A robot's fork, 3 mm thick, takes wafers from a reactor together with their carrier. Three rods lift the carrier for it, and a fourth guides the plate on which they stand. One part should do both jobs. Heights count from the chamber's floor.
- Lifting: foot at 2.5 mm in a 4 mm socket, stroke 30 mm. The carrier's underside lies at 70 mm and must rise by 12.5 mm
- On the way: holes of 7.84 mm in a heated disc, whose underside lies at 55 mm and which turns while the rods are down
- Guiding: in a 4 mm hole, 12 mm deep in the floor. The plate is 3 mm thick, slides along the rod with a slot 4.2 mm wide, and its underside travels from 0.5 to 30.5 mm
- Disc up to 1,200 °C; an induction coil beside the rods
- Up to 80 N on one rod
- 160 a year

Heat and the coil rule out metal: a steel rod would be heated by induction, a few millimetres from a disc at 1,200 °C. Fired alumina stands the heat and does not conduct electricity.

The lift gives the length. The rod's top must reach 70 + 12.5 = 82.5 mm from a foot at 32.5 mm, so it is 50 mm long. Lowered, it ends at 52.5 mm, which leaves 2.5 mm under the turning disc. As a guide, the same rod stands 38 mm out of the floor, and the raised plate's top comes to 33.5 mm. One length therefore serves both jobs.

At 3.95 mm in diameter it slips into the 4 mm seats with room for cement, and has 1.9 mm all round in the disc's holes. In the plate's slot it has 4.2 - 3.95 = 0.25 mm of play. Both ends have a 0.3 mm chamfer, which eases them into their seats. On the 3.35 mm face that remains, 80 N make 80 / 8.8 = 9 MPa, little for alumina in compression.

CAD program (build123d, mm):

```python
"""Lift rod. z = 0 is its foot, not the chamber's floor: the foot stands 2.5 mm above that in a socket, or 12 mm below it as a guide."""

from build123d import *

LIFT_ROD_D = 4
LIFT_ROD_L = 50
CUT = Mode.SUBTRACT


def disc(d, zs, mode=Mode.ADD, at=((0, 0),), bore=0):
    with BuildSketch(Plane.XY.offset(zs[0])) as plan:
        with Locations(*at):
            Circle(d / 2)
            if bore:
                Circle(bore / 2, mode=CUT)
    extrude(plan.sketch, amount=zs[1] - zs[0], mode=mode)


with BuildPart() as lift_rod:
    disc(LIFT_ROD_D - 0.05, (0, LIFT_ROD_L))
    chamfer(lift_rod.edges().filter_by(GeomType.CIRCLE), 0.3)

result = lift_rod.part
```
